Vacuum has to pass from a fixed housing into a spindle that turns at 12,000 rpm. This part is the non-rotating half of the face seal between them. It must follow the spindle's end up and down, and must not turn.

Depths are below the running face.
- Spindle: a flat, lapped silicon carbide ring, 10 mm outside, 3 mm bore.
- Housing: a 20 mm bore from 1 to 32 mm deep, then an 8 mm bore from 33.5 to 43 mm, which leads to the vacuum port. The part must slide and seal there.
- Spring: 11 mm outside, 9.4 mm inside. It stands on the step at 32 mm and pushes up with 9 N when 11 mm long.
- Screw: M3, from the side at 14 mm depth, its tip 8 mm from the axis.

Vacuum: 85 kPa, with traces of process liquid. The face runs dry. Annual need: 50.

A dry face at this speed needs a material that lubricates itself, so the socket is resin-impregnated seal carbon, turned from rod. The resin closes the pores against the vacuum.

The nose is 6 mm across with a 3 mm bore, and its end is lapped. The small face keeps the speed low: π × 0.0045 × 200 = 2.8 m/s. As it runs on a flat ring, it needn't be exactly centred.

The spring pushes under a 19.8 mm head. Vacuum on the stem takes back at most 0.085 × 50 = 4.3 N. The other 4.7 N, less the O-ring's drag, press the face.

The 7.9 mm stem slides on a 5 × 1.5 O-ring. Its groove gives only 10% squeeze, as more drag could jam the socket.

A slot 3.2 mm wide in the head takes the screw's tip and stops rotation. Its closed lower end holds the socket back after 3.5 mm if the spindle is out.

The model, in OpenSCAD:

```openscad
// Seal socket. Heights are from the floor under the machine: the running face is at z = 133, and depths count down from there.

$fn = 96;

TAIL_Z = 134;
SEAT_BORE = 3;
SEAT_T = 3;
SEAT_SUNK = 2;
FACE_D = 6;
FACE_Z = TAIL_Z + SEAT_SUNK - SEAT_T;
SOCKET_D = 20;
SOCKET_Z = 112;
SOCKET_TOP = FACE_Z - 3;
SOCKET_SLOT_W = 3.2;
SOCKET_SLOT_L = 16;
SOCKET_SLOT_X = 7.5;
STEM_D = 8;
STEM_Z = 92;
STEM_SEAL_Z = 96;
STEM_GROOVE_W = 2;
STEM_GROOVE = 1.35;

r = SOCKET_D / 2 - 0.1;
stem = STEM_D / 2 - 0.05;
bore = SEAT_BORE / 2;

// The section of (r, z), with the seal groove cut into the stem.
module section() {
    difference() {
        polygon([
            [bore, STEM_Z],
            [stem - 0.5, STEM_Z],
            [stem, STEM_Z + 1],
            [stem, SOCKET_Z],
            [r, SOCKET_Z],
            [r, SOCKET_TOP],
            [FACE_D / 2, SOCKET_TOP],
            [FACE_D / 2, FACE_Z],
            [bore, FACE_Z]
        ]);
        translate([STEM_D / 2 - STEM_GROOVE, STEM_SEAL_Z - STEM_GROOVE_W / 2])
            square([STEM_GROOVE, STEM_GROOVE_W]);
    }
}

// A round-ended slot along y, centred on the origin.
module slot(length, width) {
    hull()
        for (side = [-1, 1])
            translate([0, side * (length - width) / 2])
                circle(d = width);
}

difference() {
    rotate_extrude()
        section();
    translate([SOCKET_SLOT_X, 0, SOCKET_TOP])
        rotate([90, 0, 90])
            linear_extrude(r)
                slot(2 * SOCKET_SLOT_L, SOCKET_SLOT_W);
}
```
